Each outer finger joint of a prosthetic hand is closed by a tendon and opened by a spring round its hinge. Hinge axis is y; x points to the fingertip, z to the palm.
- It sits on a Ø6.4 mandrel, between faces at y 1.6 and y 5.0.
- The fixed leg lies at y 1.95, z −3.8 and points to −x, in a slot from x −6.3 to −8.5, where it opens into the hollow of the phalanx behind.
- The moving leg points to +x at z −3.8, near y 4.57, in a Ø1 hole that opens into the hollow of the phalanx ahead at x 7.0.
- The joint turns the moving leg 90° towards +z.
- Opening moment: at least 4 N mm with the joint straight, at most 15 N mm closed.
- It must not bind on the mandrel or take a set.
- 400 a year.

The room is a ring only 3.4 mm long, so this is a torsion spring of fine wire: 0.5 mm stainless 301, five coils of 7.6 mm mean diameter, wound almost close. Those are its sizes when fitted, with the joint straight. Free, it is wound with 5 − 65/360 = 4.82 coils of 7.6 × 5/4.82 = 7.9 mm mean diameter, and its moving leg stands 65° from +x towards −z; turning that leg to +x on fitting gives the preload.

Its rate is 185,000 × 0.5⁴/(64 × 7.6 × 5) = 4.8 N mm per radian. Fitted with 65° of preload it gives 5.4 N mm straight and, after 90° more, 12.9 N mm closed. The wire then sees 32 × 12.9/(π × 0.5³) = 1,050 MPa, about 1,100 with the coil's curvature. It is stress-relieved after winding.

It is wound left-handed so that closing the joint tightens it. The quarter turn shrinks the mean diameter to about 7.2 mm, which leaves a 6.7 mm bore over the 6.4 mm mandrel. The coil also grows to about y 4.93, just short of the cheek. Both legs are straight and 8.2 mm long, and simply push into slot and hole.

The model, in CadQuery:

```python
"""Return spring, drawn as fitted with the joint bent 15 degrees, not as wound free.

The coil's axis is z here: z = 0 is the brief's y 1.95, +x is its -z and +y its -x.
"""

import cadquery as cq

FINGER_FLEX = 90
POSE = 1 / 6
COIL_GAP = 0.02


def spring_turns(coils, flex):
    return coils + flex * POSE / 360


wire, radius, coils, leg = 0.5, 3.8, 5, 8.2
pitch = wire + COIL_GAP
coil = cq.Wire.makeHelix(pitch, pitch * spring_turns(coils, FINGER_FLEX), radius, lefthand=True)
start = cq.Plane(origin=(radius, 0, 0), xDir=(1, 0, 0), normal=coil.tangentAt(0))
part = cq.Workplane(start).circle(wire / 2).sweep(coil, isFrenet=True)
for end, side in ((0, -1), (1, 1)):
    way = coil.tangentAt(end)
    tip = cq.selectors.NearestToPointSelector(coil.positionAt(end).toTuple())
    face = part.faces("%PLANE").faces(tip).val()
    along = cq.Vector(way.x, way.y, 0).normalized() * (side * leg)
    part = part.union(cq.Workplane(obj=cq.Solid.extrudeLinear(face, along)))

result = part
```
